A stage platform that carries a performer is a sandwich, 18 mm of light wooden core between two glued 2 mm aluminium skins, and it is gripped along one long edge only, by jaws 660 mm long that reach 60 mm in. Eleven M8 screws, 60 mm apart and centred on the jaws, pass through the sandwich 20 mm from that edge and clamp it with about 20 kN each, and this insert replaces the core there so that the grip never slackens. The platform's other edges hang free with 1,000 N on a far corner, and 1,000 inserts are needed a year.

Eleven screws at 20 kN press on 660 x 60 mm with about 5.6 N/mm². Wood creeps under such a lasting load and the screws would lose their grip, so the insert is solid 6061-T6, milled to the core's 18 mm.

It is 70 mm deep and 700 mm long. That carries it 10 mm past the jaws' inner edge and 20 mm past each end, so the jaws' edges never press on wood, and the step from metal to core lies outside the grip.

The screws pass through 9 mm holes. They clamp and do not locate, so there is no need for a close fit.

The corners have an 8 mm radius, which a router can follow in the core's pocket. The faces stay bare, because the skins are glued to them.

The model, in FreeCAD:

```python
"""Platform spine: the insert between the skins where the jaws grip.

The platform's gripped edge lies along Y at X = 120; the origin is on the axis of the robot's tool flange, level with the insert's underside.
"""

import FreeCAD as App
import Part
from FreeCAD import Vector

platform_thickness = 22
platform_edge = 120
platform_skin, spine_width, spine_depth, spine_corner = 2, 700, 70, 8  # two skins are glued on a plywood core, with a bar where the jaws grip
jaw_screw_clear = 9
jaw_places = [(platform_edge + 20, y) for y in range(-300, 301, 60)]
core_thickness = platform_thickness - 2 * platform_skin

spine = Part.makeBox(spine_depth, spine_width, core_thickness, Vector(platform_edge, -spine_width / 2, 0))
upright_edges = [e for e in spine.Edges if e.BoundBox.ZLength > core_thickness / 2]
spine = spine.makeFillet(spine_corner, upright_edges)

holes = [Part.makeCylinder(jaw_screw_clear / 2, core_thickness + 2, Vector(x, y, -1)) for x, y in jaw_places]
result = spine.cut(holes)
Part.show(result)
```
